- Closes the hand opening in a cabinet's side panel from behind, so that fingers can lift there and can't reach inside.
- Datum: centre of the opening, on the panel's inner face. The opening is 400 long and 26 high, in 1.2 mm steel sheet. The panel is powder coated after this part is on.
- Load: 265 N upward from one person's hand.
- Above the opening: the cabinet's top is 13.8 mm over its edge. A strip whose lower edge is 3.8 mm over the opening leaves only 1.9 mm behind the panel.
- Depth free behind the panel: 25 mm.
- Dry indoor air; bare hands.
- 800 a year.

The fingers need a pocket as high as the opening and deep enough to hook into. I fold it from 1.2 mm mild steel, the same as the panel, so the two spot weld together and take one coat. Inside it is 26 high, and its floor lies 20 mm behind the panel's outer face.

The pull lands on the upper wall. That wall is held along one edge by a flange and along the other by the pocket's floor, so it can't fold up alone. A hand is about 90 mm wide, so 265 N is 2.9 N/mm where it pulls. With the fingers' pull 10 mm behind the panel, and no help from the floor or from the wall on either side, that bends the wall by 29 N·mm per mm of length. Over a section of 1.2²/6 = 0.24 mm³ per mm it makes about 120 N/mm², and even soft mild steel sheet yields only from 140. The floor takes a share too, so the wall holds.

Both flanges are 12 mm wide for the weld electrodes. The upper one is a single sheet thick, so it passes the strip that leaves 1.9 mm, and it ends 1.8 mm under the top. The pocket wall itself rises only 1.2 mm over the opening and stays below that strip.

Two end flaps close the pocket. They stop 0.3 mm short of the panel, so only the flanges bear on it. Everything comes from one laser-cut blank.

The model, in build123d:

```python
"""Grip. A pocket behind the side panel, whose inner face is z = 0."""

from build123d import *

UP = (0, 0, 1)
T = 1.2
RELIEF = 2.5 * T
GRIP_L = 400
GRIP_H = 26
GRIP_DEPTH = 20
GRIP_FLANGE = 12


def folded(plane, line, start, end, t=T):
    """A bent strip: the metal lies left of the line, from start to end across the plane."""
    points = [Vector(point) for point in line]
    lefts = [Vector(UP).cross(b - a).normalized() for a, b in zip(points, points[1:])]
    backs = [point + (a + b) * t / (1 + a.dot(b)) for point, a, b in zip(points, lefts[:1] + lefts, lefts + lefts[-1:])]
    with BuildPart() as strip:
        with BuildSketch(plane.offset(-end if plane == Plane.XZ else start)) as section:
            Polygon(*points, *backs[::-1], align=None)
            for point, back, a, b in zip(points[1:], backs[1:], lefts, lefts[1:]):
                for corner, radius in zip((point, back), (2 * t, t) if a.cross(b).Z > 0 else (t, 2 * t)):
                    fillet(section.vertices().sort_by_distance(corner)[0], radius)
        extrude(amount=end - start, dir=plane.z_dir)
    return strip.part


x, y, deep = GRIP_L / 2 + T, GRIP_H / 2 + T, GRIP_DEPTH
wide = GRIP_H / 2 + GRIP_FLANGE
with BuildPart() as grip:
    add(folded(Plane.YZ, [(wide, T), (y, T), (y, deep), (-y, deep), (-y, T), (-wide, T)], -x, x))
    add(folded(Plane.XZ, [(x + RELIEF, 0.3), (x + RELIEF, deep), (-x - RELIEF, deep), (-x - RELIEF, 0.3)], RELIEF - y, y - RELIEF))

result = grip.part
```
